- Carries a robot wrist's two-axis motor drive board and leads its heat into the cast housing; there is no fan.
- Datum: the barrel's axis, seen from the rear cover, neck upward.
- Housing: two level ledges, 10.5 mm wide, from about 21 to 35.5 mm either side of the axis, with M3 threads at ±26.5 mm. The rear cover's standoffs, 5.5 mm across flats, screw in there and clamp the plate.
- Board: four M2.5 screws at ±28, ±15 mm, 3 mm above the plate. Heat comes through two soft pads, 12.5 × 11 mm, at ±14 mm.
- A 7.3 mm harness with two plugs, 9.4 and 8.8 mm, comes through at the axis; a 4.5 mm one passes 32 mm above it. Bought clips tie both; they grip 3 mm sheet, reach 7 mm over it and hold the cable 3 mm off its edge.
- Motor wires and an encoder lead pass below, from 21 mm down, between 6 mm left and 18 mm right.
- 300 a year.

Heat has 12.5 mm to go from the middle of each pad to its standoff. Even over a path no wider than the 11 mm pad, in 3 mm aluminium, that costs 0.0125 / (138 × 0.011 × 0.003), or 2.7 K per watt. A flat plate is therefore enough, without fins or a heat pipe.

5052-H32 sheet conducts well and the outline is all flat cuts, so I laser-cut it and tap the four M2.5 holes. The 3 mm thickness also suits the cable clips.

The plate is 70 mm wide, so it covers the ledges but stays 0.5 mm inside their levelled ends. Its outline is a 37 mm radius, cut off 31 mm above the axis.

The central window is 14 mm wide and 19.3 mm high. That passes the plugs one after the other, and the clip can be entered before it slides up onto the edge. A notch at the top, also 14 mm wide, takes the second clip. A 25.5 mm wide gap below lets the motor and encoder leads through.

CAD program (CadQuery, mm):

```python
"""Wrist heat spreader."""

import cadquery as cq

CLEAR = {2.5: 2.9, 3: 3.4, 4: 4.5, 5: 5.5, 6: 6.6, 8: 9}

READER_SOCKET = (3, 14.5)


class SIZE_17:
    lead_radius = 25
    lead_hole = 4.5


SPREADER = 3
TIED = {"Large": 10.3, "Medium": 7.3, "Small": 4.5}  # what clips and ties hold: harness, wrist harness and tool lead
CLIP, CLIP_GRIP = 3, 7  # from the heat spreader's edge to the harness in its clip, and how far the clip reaches over the spreader


class WRIST:
    train = SIZE_17
    clips = ("Medium", "Small")
    post_y = 26.5
    post = (3, 25)
    drive = 37
    drive_top = 31
    drive_notch = 27
    drive_bore = 14
    drive_screws = (28, 15)


def rounded_block(x, y, width, height):
    """A block as thick as the spreader, centred on x and y, with its upright edges rounded."""
    return cq.Workplane("XY", origin=(x, y, 0)).rect(width, height).extrude(SPREADER).edges("|Z").fillet(3)


def ledge_reach(m):
    """How far out both ledges are levelled for the heat spreader; the cutter just passes the rim."""
    return m.drive - 1.5


def post_places(m):
    return [(m.post_y, 0), (-m.post_y, 0)]


def drive_holes(m):
    return [(u * m.drive_screws[0], v * m.drive_screws[1]) for u in (1, -1) for v in (1, -1)]


def drive_outline(m):
    """The outline that drive board and heat spreader share, with ways for the cables of both joints."""
    window = m.train.lead_radius - m.train.lead_hole / 2 - 2
    limits = (
        cq.Workplane("XY", origin=(0, m.drive_top - 1.5 * m.drive, 0))
        .rect(2 * ledge_reach(m) - 1, 3 * m.drive)
        .extrude(SPREADER)
    )
    return (
        cq.Workplane("XY")
        .circle(m.drive)
        .extrude(SPREADER)
        .intersect(limits)
        .cut(rounded_block(0, m.drive_notch + m.drive / 2, m.drive_bore, m.drive))
        .cut(rounded_block(READER_SOCKET[1] / 2 - 1, -window - m.drive / 2, READER_SOCKET[1] + 11, m.drive))
    )


def clip_edge(m):
    """From the barrel's axis to the edge that its harness is clipped to."""
    return CLIP + TIED[m.clips[0]] / 2


def harness_hole(m):
    """Passes the barrel's harness with its plugs, and the clip on its way to the edge."""
    length = 2 * clip_edge(m) + CLIP_GRIP - 1
    return rounded_block(0, clip_edge(m) - length / 2, m.drive_bore, length)


m = WRIST

plate = (
    drive_outline(m)
    .cut(harness_hole(m))
    .faces(">Z").workplane(origin=(0, 0, 0))
    .pushPoints(post_places(m))
    .hole(CLEAR[m.post[0]])
    .faces(">Z").workplane(origin=(0, 0, 0))
    .pushPoints(drive_holes(m))
    .hole(2.5)
)

result = plate
```
